This is the roof half of a small cat toy car, 200,000 a year. Datum: seam z = 0, axle x = 0, centre plane y = 0, nose toward -x.

- Continue the lower half: ends of radius 22.3 mm about x = -31.5 and -4.3, flanks at y = ±20.4.
- Fit over its 0.7 mm lip, whose outer face lies 0.75 mm inside the skin. Its towers end at z = 8, at (-32.4, ±6.7) and (9.3, ±7.8); 1.7 mm screws rise to z = 12.8.
- Leave flank openings of radius 12.3; hold panel tongues 1 mm thick at y = ±17.8, up to z = 13.7.
- Seat a flush 1.2 mm visor, 29 wide, from z = 2.2 back to x = -25.7, with 1.5 mm studs at (-28.9, ±10.2) and (-38.3, ±5). Sensors look out 19 wide, up to z = 11.
- Hold a 6 x 3 tail plug at x = 11.5; its bead catches at z = 9.
- Hold down the gear case (z = 5.2 at y = ±9, x = -21.9 to 6.1), cell pad (z = 15.2, x = -29 to -23) and circuit board (z = 11.5, x = -43.2 to -42.2). Clear the plugs in the board's three sockets, which are 8, 7 and 6 mm wide at y = -8, 1 and 9; the plugs rise to z = 12.9.
- Carry 40 N at mid-roof.

Everything this shell holds goes in from below or above, so it can be moulded in a two-plate tool that opens along z. I use ABS with a 1.4 mm wall.

The roof load shouldn't hang on the wall alone. Two ribs, 7 mm long and 1 mm thick, reach down to the gear case at y = ±9 and see 40/(2 x 7 x 1) = 2.9 MPa. Two more press on the cell's pad, and two stop 0.1 mm above the board.

The visor's recess would leave only 0.2 mm of wall, so a 1.2 mm floor lies under it, open in front of the sensors. Four 3.8 mm bosses take the visor's studs in 1.7 mm holes.

Screw bosses are also 3.8 mm and end on the towers at z = 8, so the screws reach 4.8 mm into them. The panel grooves flare at their mouths to guide the tongues. The tail's socket ends at z = 9, where its lower edge catches the bead.

The part in build123d (millimetres):

```python
"""Upper shell."""

import functools
import math
from build123d import *

DRAFT = 0.6
LEAD_IN = 0.3
SEAM_Z = 23.3
NOSE_X, REAR_X = -31.5, -4.3
BODY_X, BODY_SPAN = (NOSE_X + REAR_X) / 2, REAR_X - NOSE_X
BODY_R, FLANK_R, FLANK_Y, CROWN_FULLNESS = 22.3, 12.6, 20.4, 2.25
WALL, RIB = 1.4, 1.0
GROUND_CLEARANCE, BELLY_EDGE_R = 3.5, 8  # the belly is flat
BELLY_Z = GROUND_CLEARANCE - SEAM_Z
OPENING_R = 12.3
LIP_H, LIP_INSET, LIP_PLAY, LIP_Y = 0.7, 0.75, 0.1, 17
RAIL_Y, RAIL_LENGTH, TONGUE_Y, TONGUE_T, TONGUE_H = 16.1, 24, 17.3, 1.0, 1.5
PILOT_D = 1.35
BOSS_D = 3.8
TOWER_Z = 8
FRONT_TOWER_X, FRONT_TOWER_Y, REAR_TOWER_X, REAR_TOWER_Y = -32.4, 6.7, 9.3, 7.8
TOWERS = [(x, side * y, depth) for x, y, depth in ((FRONT_TOWER_X, FRONT_TOWER_Y, 10), (REAR_TOWER_X, REAR_TOWER_Y, 6)) for side in (-1, 1)]
VISOR_W, VISOR_T, VISOR_SILL_Z, VISOR_REAR_X = 28.8, 1.2, 2.2, -25.7
VISOR_SILL_R = 5
VISOR_REAR_R = 7.5
FLOOR_T, EYE_WINDOW_W, EYE_WINDOW_Z = 1.2, 19.2, 11
STUD_D = 1.5
STUDS = [(x, side * y, seat) for x, y, seat in ((-28.9, 10.2, 17.2), (-38.3, 5, 16.9)) for side in (-1, 1)]
WHEEL_R = 18.5
AXLE_Z = WHEEL_R
PLUG_X = 11.5
PLUG_W = 6
PLUG_T = 3
PLUG_Z = 9
CASE_FRONT_X = -21.9
CASE_H = 20.2
CRADLE_Y = 9
CELL_T = 6
CELL_L = 31.5
TAPE_SQUEEZED = 1.05
CELL_X = CASE_FRONT_X - TAPE_SQUEEZED - CELL_T
CELL_Z = BELLY_Z + WALL + TAPE_SQUEEZED
BOARD_T = 1
MAIN_H = 20.4
MAIN_X = -43.2
MAIN_Z = 1.3
RIBBON_SOCKET, LEAD_SOCKET, CELL_SOCKET = (6, 1, 8, 2.9), (4, 1, 6, 2.9), (3, 1.25, 7, 4.25)  # JST SH, SH and GH
RIBBON_U = -8
CELL_U = 1
LEAD_U = 9


def lean(height, angle=DRAFT):
    return abs(height) * math.tan(math.radians(angle))


def level(z, way=1):
    """A sketch plane at height z that looks up or down."""
    return Plane((0, 0, z), (1, 0, 0), (0, 0, way))


def post(x, y, d, root, tip, mode=Mode.ADD, angle=DRAFT):
    """A drafted boss or cored hole along z, d across at its tip."""
    radii = (d / 2 + lean(tip - root, angle), d / 2)
    with Locations((x, y, (root + tip) / 2)):
        Cone(*(radii if tip > root else radii[::-1]), abs(tip - root), mode=mode)


def bore(x, y, d, mouth, end, lead_in=0.0):
    """A plain hole along z, with a chamfer at its mouth."""
    with Locations((x, y, (mouth + end) / 2)):
        Cylinder(d / 2, abs(end - mouth), mode=Mode.SUBTRACT)
    if lead_in:
        post(x, y, d, mouth, mouth + math.copysign(lead_in, end - mouth), Mode.SUBTRACT, 45)


def pilot(x, y, mouth, end):
    """A cored hole for a thread-forming screw, with draft and a lead-in."""
    post(x, y, PILOT_D - lean(end - mouth), mouth, end, Mode.SUBTRACT)
    post(x, y, PILOT_D, mouth, mouth + math.copysign(LEAD_IN, end - mouth), Mode.SUBTRACT, 45)


def rib(x0, x1, y0, y1, root, tip, mode=Mode.ADD, angle=DRAFT, r=0.0):
    """A drafted rib or slot along z, with these sizes and corners of radius r at its tip."""
    way, more = math.copysign(1, tip - root), 2 * lean(tip - root, angle)
    with BuildSketch(level(root, way)) as foot:
        with Locations(((x0 + x1) / 2, way * (y0 + y1) / 2)):
            Rectangle(abs(x1 - x0) + more, abs(y1 - y0) + more)
        if r:
            fillet(foot.vertices(), r + more / 2)
    extrude(foot.sketch, abs(tip - root), taper=angle, mode=mode)


def oval(x, y, length, width, root, tip, mode=Mode.ADD, turn=0, angle=DRAFT):
    """A drafted round-ended pad or slot along z, with these sizes at its tip."""
    way, more = math.copysign(1, tip - root), 2 * lean(tip - root, angle)
    with BuildSketch(level(root, way)) as foot:
        with Locations((x, way * y)):
            SlotOverall(length + more, width + more, rotation=turn)
    extrude(foot.sketch, abs(tip - root), taper=angle, mode=mode)


def crown_points(inset):
    """The body's section from flank to flank as (y, radius): a full ellipse, or the curve that lies inset under it."""
    n = CROWN_FULLNESS
    half = FLANK_Y / (1 - (FLANK_R / BODY_R) ** n) ** (1 / n)
    points = []
    for y in (FLANK_Y * share for share in (0, 0.3, 0.57, 0.78, 0.91, 1)):
        r = BODY_R * (1 - (y / half) ** n) ** (1 / n)
        normal = Vector((y / half) ** (n - 1) / half, (r / BODY_R) ** (n - 1) / BODY_R).normalized()
        points.append((y - inset * normal.X, r - inset * normal.Y))
    return [(-y, r) for y, r in points[:0:-1]] + points


@functools.cache
def skin(inset=0.0):
    """The body's outer form, or the form that lies inset under it."""
    points = crown_points(inset)
    with BuildPart() as body:
        with BuildSketch(Plane.YZ.offset(NOSE_X)) as crown:
            with BuildLine():
                Spline(*points)
                Polyline(points[-1], (points[-1][0], 0), (points[0][0], 0), points[0])
            make_face()
        revolve(crown.sketch, Axis((NOSE_X, 0, 0), (0, -1, 0)), 180)
        extrude(crown.sketch, BODY_SPAN, dir=(1, 0, 0))
        add(body.part.rotate(Axis((BODY_X, 0, 0), (0, 1, 0)), 180))
        split(bisect_by=level(BELLY_Z + inset))
        fillet(body.faces().sort_by(Axis.Z)[0].edges(), BELLY_EDGE_R - inset)
    return body.part


@functools.cache
def flank_openings(more=0.0):
    with BuildPart() as openings:
        with BuildSketch(Plane.XZ.offset(TONGUE_Y)):
            with Locations((BODY_X, 0)):
                SlotCenterToCenter(BODY_SPAN, 2 * (OPENING_R + more))
        extrude(amount=40)
        mirror(about=Plane.XZ)
    return openings.part


def half_shell(way, beyond=0.0):
    """The plain wall above (1) or below (-1) the seam."""
    with BuildPart() as shell:
        add(skin())
        add(flank_openings(), mode=Mode.SUBTRACT)
        add(skin(WALL), mode=Mode.SUBTRACT)
        split(bisect_by=level(-way * beyond, way))
    return shell.part


def lip_room(inset):
    """What lies inside the half-lap of the seam, at nose and rear."""
    with BuildSketch() as plan:
        with BuildLine():
            nose = Spline(*[(NOSE_X - r, y) for y, r in crown_points(inset)])
            rear = Spline(*[(REAR_X + r, y) for y, r in crown_points(inset)])
            Line(nose @ 0, rear @ 0)
            Line(nose @ 1, rear @ 1)
        make_face()
        Rectangle(200, 2 * LIP_Y - 2 * inset, mode=Mode.INTERSECT)
    return plan.sketch


def rails(way):
    for side in (-1, 1):
        rib(BODY_X - RAIL_LENGTH / 2, BODY_X + RAIL_LENGTH / 2, side * RAIL_Y, side * (FLANK_Y - 1), way * 17, way * OPENING_R)


def rail_grooves(way):
    """The grooves for the panels' tongues, flared at their mouths."""
    half, flare = TONGUE_T / 2 + 0.1, 0.4
    with BuildSketch(Plane.YZ.offset(BODY_X)) as section:
        with Locations(*[(side * (TONGUE_Y + TONGUE_T / 2), way * OPENING_R) for side in (-1, 1)]):
            wall = [(half + 2 * flare, -flare), (half, flare), (half, TONGUE_H + 0.05)]
            Polygon(*[(way * y, way * z) for y, z in wall + [(-y, z) for y, z in wall[::-1]]], align=None)
    extrude(section.sketch, RAIL_LENGTH / 2 + 0.5, both=True, mode=Mode.SUBTRACT)


@functools.cache
def visor_outline(more=0.0):
    """The block that bounds the visor: open to the front and the top, with draft."""
    with BuildPart() as block:
        with BuildSketch(level(BODY_R + 2, -1)):
            with Locations((VISOR_REAR_X + 0.1 + more, 0)):
                RectangleRounded(45, VISOR_W + 0.4 + 2 * more, VISOR_REAR_R + more, align=(Align.MAX, Align.CENTER))
        extrude(amount=BODY_R + 2 - VISOR_SILL_Z + more, taper=1)
        fillet(block.faces().sort_by(Axis.Z)[0].edges(), VISOR_SILL_R + more)
    return block.part


with BuildPart() as floor:  # the visor's seat, open in front of the infrared parts
    add(visor_outline(FLOOR_T - 0.1))
    add(skin(WALL / 2), mode=Mode.INTERSECT)
    add(skin(VISOR_T + FLOOR_T), mode=Mode.SUBTRACT)
    rib(-60, MAIN_X - 2, -EYE_WINDOW_W / 2, EYE_WINDOW_W / 2, -1, EYE_WINDOW_Z, Mode.SUBTRACT)
with BuildPart() as recess:
    add(visor_outline())
    add(skin(VISOR_T), mode=Mode.SUBTRACT)
with BuildPart() as eye_window:
    rib(-60, MAIN_X - 2, -EYE_WINDOW_W / 2, EYE_WINDOW_W / 2, VISOR_SILL_Z, EYE_WINDOW_Z)
with BuildPart() as fittings:
    rails(1)
    for x, y, _ in TOWERS:
        post(x, y, BOSS_D, BODY_R, TOWER_Z)
    for x, y, seat in STUDS:
        post(x, y, BOSS_D, BODY_R, seat)
    oval(PLUG_X, 0, PLUG_W + 2 * RIB + 0.2, PLUG_T + 2 * RIB + 0.2, BODY_R, PLUG_Z, turn=90)  # tail socket
    for side in (-1, 1):
        rib(-15, -8, side * CRADLE_Y - RIB / 2, side * CRADLE_Y + RIB / 2, BODY_R, AXLE_Z - SEAM_Z + CASE_H / 2 - lean(CRADLE_Y - RIB / 2))  # bears on the gear case
        rib(CELL_X + 0.5, CELL_X + CELL_T - 0.5, side * 4.5 - RIB / 2, side * 4.5 + RIB / 2, BODY_R, CELL_Z + CELL_L + TAPE_SQUEEZED)  # bears on the cell's top pad
    for u in ((RIBBON_U + RIBBON_SOCKET[2] / 2 + CELL_U - CELL_SOCKET[2] / 2) / 2, (LEAD_U - LEAD_SOCKET[2] / 2 + CELL_U + CELL_SOCKET[2] / 2) / 2):
        rib(MAIN_X - 2, MAIN_X + BOARD_T + 0.5, u - RIB / 2, u + RIB / 2, BODY_R, MAIN_Z + MAIN_H / 2 + 0.1)  # between the plugs, flat-ended: keeps the board down in its slots
    add(skin(WALL / 2), mode=Mode.INTERSECT)
with BuildPart() as shell:
    add(half_shell(1))
    add(floor.part)
    add(fittings.part)
    add(recess.part, mode=Mode.SUBTRACT)
    add(eye_window.part, mode=Mode.SUBTRACT)
    extrude(lip_room(LIP_INSET - LIP_PLAY), LIP_H + LIP_PLAY, mode=Mode.SUBTRACT)
    rail_grooves(1)
    for x, y, depth in TOWERS:
        pilot(x, y, TOWER_Z, TOWER_Z + depth)
    for x, y, seat in STUDS:
        bore(x, y, STUD_D + 0.2, seat, BODY_R)
    oval(PLUG_X, 0, PLUG_W, PLUG_T, BODY_R, PLUG_Z, Mode.SUBTRACT, turn=90)

result = shell.part
```
